Three of these per robot arm, 600 a year, each hold a joint's drive in a barrel and join a neighbouring link by a branch square to it, against 107 N m at peak and wet wiping. Measured along the barrel from where the two axes cross, a 76 mm bearing lies from −39 to −31 under a retainer with six M3 screws on 82; the output flange turns in the barrel's end, with a neck 89 across and its shoulder at −50; a gear ring, 70 across and 7.5 wide, starts at −16 with twelve M3 on 62; the motor's 85 mm body bears at −5 with three M3 on 77, at 60°, 170° and 300° from the branch; and the cap's seal crosses at 24, rising 26° toward the branch. The neighbouring link's 80 mm socket, 11.5 deep, has its shoulder 59 out along the branch, twelve radial M3 screws 7.5 from that and a 3 mm pin 37 below its axis, and cables must pass from under the cap into it.

The branch decides the process. Its room is Ø86 behind a Ø68 mouth, so a cutter can't reach it well, but a sand core forms it. I cast the housing in A356, mill the seats and spigot, and paint the outside.

The barrel is Ø96, which leaves 3 mm of wall round the output end and 4 mm round the motor's upper room. Toward the branch, whose room reaches behind it, the output end's wall is only 2 mm from −43 to −39. A 5 mm blend joins barrel and branch. Above a sill at 8 mm the branch's room opens into the barrel as the cable window; below it the barrel wall stays whole round the motor's seat.

The bearing's seat is 7.8 deep, so the 8 mm ring stands 0.2 proud and the retainer really clamps it. The gear ring rests on a 9 mm ledge, enough for 8 mm of thread in the softer casting. Its bore and the motor's are held to H6, because together they centre the gear. The spigot is Ø79.97 and 11 long, half a millimetre short of the socket's floor.

The model, in FreeCAD:

```python
"""Large housing."""

import math
import FreeCAD as App
import Part
from FreeCAD import Vector

PITCH = {3: 0.5}
REGISTER = 0.01  # play of the pilots that centre the gear's parts and the motor on each other, H6 on h6
PILOT = 0.03  # least play of a spigot in its socket; the radial screws draw it shut and clamp the two together
NIP = 0.2  # a clamped bearing ring stands so far proud of its seat; its width may be 0.12 under, the seat 0.05 over
SNUG = 0.02  # play of a clamped or bonded ring in its seat, and of a dowel in the piece that comes off
PRESS = 0.02  # interference of a pin
EDGE, LEAD_IN = 0.3, 0.5  # chamfers
PIN_OUT = 2.5
GAP = 0.5  # between pieces that pass each other
BLEND = 5  # branch into barrel
CAST_ROUND = 2  # in the cored rooms
SHEET_T = 1.5  # clamp ring and brake star
GEAR_SCREW = 3  # class 12.9, tightened to 2 N m in the hub; to 1.5 N m in the casting, where 8 of thread bear 4.3 kN against 2.5 to 3.3
FRICTION_T = 0.2  # shim that trebles the grip under the flexspline
LEDGE_T = 9  # under the circular spline
MOTOR_SCREW_ANGLES = 60, 170, 300  # one stands off its third, so that the motor fits only with its cable way at the window
PRESSURE_T, LINING_T, CLIP_T, CLIP_LAND = 1, 0.5, 1.2, 1.9  # slip clutch
PLATE_T = 8
X, Y, Z = Vector(1, 0, 0), Vector(0, 1, 0), Vector(0, 0, 1)


def pos(x, y, z):
    return App.Placement(Vector(x, y, z), App.Rotation())


def rot(axis, angle):
    return App.Placement(Vector(), App.Rotation(axis, angle))


FLIP = rot(X, 180)


def on_circle(d, count, z, start=0, facing=1):
    """Places on a bolt circle, with their z out of the face."""
    return [rot(Z, start + k * 360 / count) * pos(d / 2, 0, z) * (pos(0, 0, 0) if facing > 0 else FLIP) for k in range(count)]


def round_about(d, count, z):
    """Places round a cylinder, with their z pointing outward."""
    return [rot(Z, (k + 0.5) * 360 / count) * pos(d / 2, 0, z) * rot(Y, 90) for k in range(count)]


class JointSize:
    """The levels of a joint. z runs from the crossing of barrel and branch toward the cap, x along the branch."""

    def __init__(self):
        self.r = self.d / 2
        self.band_top = self.end - GAP
        self.seam = self.band_top - self.band_wide - self.strip
        self.screw_line = self.strip + self.band_wide / 2  # radial screws, from the spigot's shoulder
        self.socket_deep = self.spigot_long + GAP
        self.pin_circle = (self.spigot_d + self.spigot_bore) / 2
        self.disc_top = self.seam + self.socket_deep + self.disc_t
        self.roller_z = self.disc_top + GAP + self.retainer_screw + self.retainer_t
        self.roller_top = self.roller_z + self.roller[2]
        self.hub_z = self.disc_top + 1
        self.hub_face = self.hub_z + self.hub_floor
        self.cup_z = self.hub_face + FRICTION_T
        self.spline_z = self.cup_z + self.cup_long
        self.spline_top = self.spline_z + self.spline_wide
        self.ledge = self.spline_top + GEAR_SCREW + GAP
        self.front_z = self.spline_top + 1.5
        self.front_top = self.front_z + self.front[2]
        self.floor = max(self.front_top, self.ledge + 2.5)
        self.stack_z = self.floor + 1 + self.winding
        self.stack_top = self.stack_z + self.stack
        self.star_z = self.stack_top + self.winding + 1.2
        self.lining_levels = [self.star_z - LINING_T, self.star_z + SHEET_T]
        self.pressure_levels = [self.lining_levels[0] - PRESSURE_T, self.lining_levels[1] + LINING_T]
        self.clip_z = self.pressure_levels[1] + PRESSURE_T
        self.plate_z = self.clip_z + CLIP_T + CLIP_LAND + GAP
        self.plate_top = self.plate_z + PLATE_T
        self.branch_place = pos(self.branch, 0, 0) * rot(Y, 90)
        self.slant_plane = pos(0, 0, self.slant_z) * rot(Y, -self.slant)
        self.retainer_holes = on_circle(self.retainer_pcd, 6, self.roller_z, 30, -1)
        self.spline_holes = on_circle(self.spline_pcd, self.spline_count, self.spline_z, 180 / self.spline_count)
        self.motor_holes = [rot(Z, angle) * pos(self.motor_pcd / 2, 0, self.ledge) for angle in MOTOR_SCREW_ANGLES]
        self.link_holes = round_about(self.spigot_d, self.link_count, self.screw_line)  # from the spigot's shoulder
        self.pin_place = pos(self.pin_circle / 2, 0, self.spigot_long)


class Large(JointSize):
    d, end, branch, top = 96, -49.5, 59, 60
    slant_z, slant, band_wide, strip = 24, 26, 7, 4
    spigot_d, spigot_bore, spigot_long, link_count, link_screw, pin = 80, 68, 11, 12, 3, (3, 8)
    skirt_d, throat_d, relief_d, support_d, room_d, sill, branch_wall = 90, 54, 71, 85, 88, 8, 4.5
    disc_t, hub_floor = 4.5, 6.5
    roller = (60, 76, 8)
    retainer_t, retainer_pcd, retainer_screw, retainer_long = 2.5, 82, 3, 8
    spline_d, spline_wide, spline_pcd, spline_count = 70, 7.5, 62, 12
    cup_long = 21.3
    front = (30, 42, 7)
    stack, winding = 10, 5
    motor_pcd, motor_screw, motor_long = 77, 3, 50


LARGE = Large()


def contour(outline):
    """The points of a turned outline given as (diameter, z, chamfer)."""
    points = []
    for k, (d, z, *corner) in enumerate(outline):
        here = Vector(d / 2, 0, z)
        if not corner:
            points.append(here)
            continue
        for p in (outline[k - 1], outline[(k + 1) % len(outline)]):
            points.append(here + (Vector(p[0] / 2, 0, p[1]) - here).normalize() * corner[0])
    return points


def turned(outline):
    """The outline revolved about z."""
    points = contour(outline)
    return Part.Face(Part.makePolygon(points + [points[0]])).revolve(Vector(), Z, 360)


def along_x(r, long, x=0):
    """A cylinder about the branch's axis."""
    return Part.makeCylinder(r, long, Vector(0, 0, x)).rotated(Vector(), Y, 90)


def bore(place, d, deep):
    return Part.makeCylinder(d / 2, deep, Vector(0, 0, -deep)).transformed(place.toMatrix())


def pilot_deep(m, deep):
    return deep + 3 * PITCH[m]


def tapped(place, m, deep):
    """A blind thread and its pilot hole."""
    return [bore(place, m, deep), bore(place, m - PITCH[m], pilot_deep(m, deep))]


def thread_deep(m, reach):
    """Thread for a screw that reaches in so far."""
    return math.ceil(2 * (reach + 2 * PITCH[m])) / 2


def spigot_outline(j):
    d = j.spigot_d - PILOT
    return [(0, 0), (d, 0), (d, j.spigot_long, LEAD_IN), (0, j.spigot_long)]


def spigot_holes(j, place):
    """Radial threads and the hole of the locating pin."""
    holes = [bore(place * p, j.link_screw, (j.spigot_d - j.spigot_bore) / 2 + 0.5) for p in j.link_holes]
    return holes + [bore(place * j.pin_place, j.pin[0] - PRESS, pin_deep(j))]


def pin_deep(j):
    return j.pin[1] - PIN_OUT


def housing_skin(j):
    """Barrel and branch, blended, before the ends are cut."""
    barrel = Part.makeCylinder(j.r, 4 * j.r, Vector(0, 0, -2 * j.r)).rotated(Vector(), Z, 180)
    skin = barrel.fuse(along_x(j.r - 0.5, j.branch + 10)).removeSplitter()
    crotch = [e for e in skin.Edges if not isinstance(e.Curve, (Part.Line, Part.Circle))]
    return skin.makeFillet(BLEND, crotch)


def branch_room(j):
    """The cored room in the branch. Above the sill it opens into the barrel as the cable window."""
    start, end = 0.55 * j.r, j.branch - j.branch_wall
    room = along_x(j.r - 0.5 - j.branch_wall, end - start, start)
    rim = [e for e in room.Edges if isinstance(e.Curve, Part.Circle) and abs(e.CenterOfMass.x - end) < 0.01]
    room = room.makeFillet(CAST_ROUND, rim)
    room = room.cut(Part.makeCylinder(j.r - 1, 2 * j.r, Vector(0, 0, j.sill - 2 * j.r)))
    return room.fuse(along_x(j.spigot_bore / 2, 40, end)).removeSplitter()


def barrel_bores(j):
    """From the output end: skirt, roller bearing, room for the hub, throat, circular spline, stator support."""
    ledge_z, roller, spline = j.spline_z - LEDGE_T, j.roller[1] + SNUG, j.spline_d + REGISTER
    return [(0, j.end - 5), (j.skirt_d, j.end - 5), (j.skirt_d, j.roller_z + NIP), (roller, j.roller_z + NIP, LEAD_IN), (roller, j.roller_top), (j.relief_d, j.roller_top),
            (j.relief_d, ledge_z), (j.throat_d, ledge_z), (j.throat_d, j.spline_z), (spline, j.spline_z), (spline, j.ledge, EDGE), (j.support_d, j.ledge),
            (j.support_d, j.sill - 3), (j.room_d, j.sill - 1), (j.room_d, j.top + 10), (0, j.top + 10)]


def housing_threads(j):
    """Places, size and depth of the blind threads."""
    motor_reach = j.motor_long - (j.plate_top - j.ledge)
    return [(j.retainer_holes, j.retainer_screw, thread_deep(j.retainer_screw, j.retainer_long - j.retainer_t)),
            (j.motor_holes, j.motor_screw, thread_deep(j.motor_screw, motor_reach))]


j = LARGE

part = housing_skin(j)
part = part.common(Part.makeBox(2 * j.r + j.branch, 4 * j.r, 4 * j.r, Vector(-2 * j.r, -2 * j.r, j.end)))
part = part.cut(Part.makeBox(4 * j.r, 4 * j.r, 4 * j.r, Vector(-2 * j.r, -2 * j.r, 0)).transformed(j.slant_plane.toMatrix()))
part = part.fuse(turned(spigot_outline(j)).transformed(j.branch_place.toMatrix()))
part = part.cut(branch_room(j))
part = part.cut(turned(barrel_bores(j)).rotated(Vector(), Z, 180))

holes = []
for places, m, deep in housing_threads(j):
    for place in places:
        holes += tapped(place, m, deep)
holes += [bore(place, GEAR_SCREW, LEDGE_T) for place in j.spline_holes]
holes += spigot_holes(j, j.branch_place)

result = part.cut(holes).removeSplitter()
Part.show(result)
```
